Live 230 V units on an upright panel must be out of a finger's reach (12 mm) when the cabinet's doors are open, and only a tool may give access; 20 are needed a year. With x along the panel, these and two 24 V units beside them stand between x = 91 and 581 and up to 140 mm out, give off some 25 W, and other gear ends at x = 65. Above and below, cable ducts 60 mm wide, with 14 mm slots in their walls and closed lids 61.5 mm high, begin 139 mm from the middle line, along which a 7.5 mm high rail runs out at the left end, and four spacers with M4 threads end 150 mm from the panel at x = 165 and 500, 115 mm to either side of the line.

A box open toward the panel closes every side at once. It is folded from 1.5 mm galvanised steel, which needs no paint, and its bare zinc lets the metal spacers earth it. Outside it measures 516 x 282 mm, and its front lies on the spacers, 10 mm clear of the deepest unit.

The sides differ in depth because they end over different things. The long ones are 88.5 mm deep and stop 1.5 mm above the ducts' lids. The slots in the ducts' walls do pass a finger, but from a duct's far wall, 200 mm from the middle line, one 80 mm long ends at 120 mm, and no unit reaches past 90 mm. The short ones are 143 mm deep, so that the left one clears the rail by 1 mm; where there is no rail 8.5 mm stay open, still less than a finger.

Heat leaves through 48 slots, each 6 x 70 mm, about 200 cm² together. Their 6 mm width keeps a finger out. Four 5.5 mm holes take the M4 screws with 0.75 mm of play each way, as the long spacers may lean.

CAD program (build123d, mm):

```python
"""Mains cover. Its long sides end over the ducts' lids and its short ones over the rail; no gap or slot of its own passes a finger."""

from build123d import *

PX, NX, PY, NY, PZ, NZ = (Vector(v) for v in ((1, 0, 0), (-1, 0, 0), (0, 1, 0), (0, -1, 0), (0, 0, 1), (0, 0, -1)))
BOTH = (-1, 1)
UPRIGHT = (Align.CENTER, Align.CENTER, Align.MIN)
CLEAR = {2.5: 2.9, 3: 3.4, 4: 4.5, 5: 5.5, 6: 6.6, 8: 9, 10: 11}  # ISO 273, medium
SKIN, BEND_R = 1.5, 1.5
FOLD = SKIN + BEND_R
DUCT = 60
DIN_H = 7.5
HOOD_FROM, HOOD_TO, HOOD_W, HOOD_Z, HOOD_SLOT = 78, 594, 282, 150, (6, 70)  # a screwed cover over the panel's 230 V units and the two 24 V units beside them
HOOD_SPACERS = [(x, s * 115) for x in (165, 500) for s in BOTH]


def seat(point, up, across=None):
    """The place of a piece whose own z points along up."""
    return Plane(point, x_dir=across, z_dir=up).location


def block(x, y, z, mode=Mode.ADD):
    """A box between two values on each axis."""
    with Locations(tuple(sum(v) / 2 for v in (x, y, z))):
        Box(*(abs(b - a) for a, b in (x, y, z)), mode=mode)


def boss(points, way, d, length, mode=Mode.ADD):
    with Locations(*(seat(p, way) for p in points)):
        Cylinder(d / 2, length, align=UPRIGHT, mode=mode)


def drill(points, way, d, depth):
    boss(points, way, d, depth, Mode.SUBTRACT)


def flange(start, end, out, up, height, t=SKIN, r=BEND_R):
    """A square bend and its leg along the edge start to end of a sheet's outer face; height counts from that face."""
    plane = Plane(start, x_dir=out, z_dir=out.cross(up))
    with BuildSketch(plane) as section:
        with BuildLine():
            RadiusArc((0, 0), (r + t, r + t), -(r + t))
            Polyline((r + t, r + t), (r + t, height), (r, height), (r, r + t))
            RadiusArc((r, r + t), (0, t), r)
            Line((0, t), (0, 0))
        make_face()
    run = Vector(end) - Vector(start)
    extrude(section.sketch, run.length, dir=run.normalized())


left, right, half, top = HOOD_FROM + FOLD, HOOD_TO - FOLD, HOOD_W / 2 - FOLD, HOOD_Z + SKIN
with BuildPart() as cover:
    block((left, right), (-half, half), (HOOD_Z, top))
    for s, x in zip(BOTH, (left, right)):
        flange((left + SKIN, s * half, top), (right - SKIN, s * half, top), s * PY, NZ, top - DUCT - 3)
        flange((x, SKIN - half, top), (x, half - SKIN, top), s * PX, NZ, top - DIN_H - 1)
    with BuildSketch(Plane.XY.offset(top)):
        with Locations(((left + right) / 2, 0)):
            with GridLocations(3 * HOOD_SLOT[0], 2 * HOOD_SLOT[1], 24, 2):
                SlotOverall(*HOOD_SLOT[::-1], rotation=90)
    extrude(amount=-SKIN, mode=Mode.SUBTRACT)
    drill([(x, y, top) for x, y in HOOD_SPACERS], NZ, CLEAR[5], SKIN)

result = cover.part
```
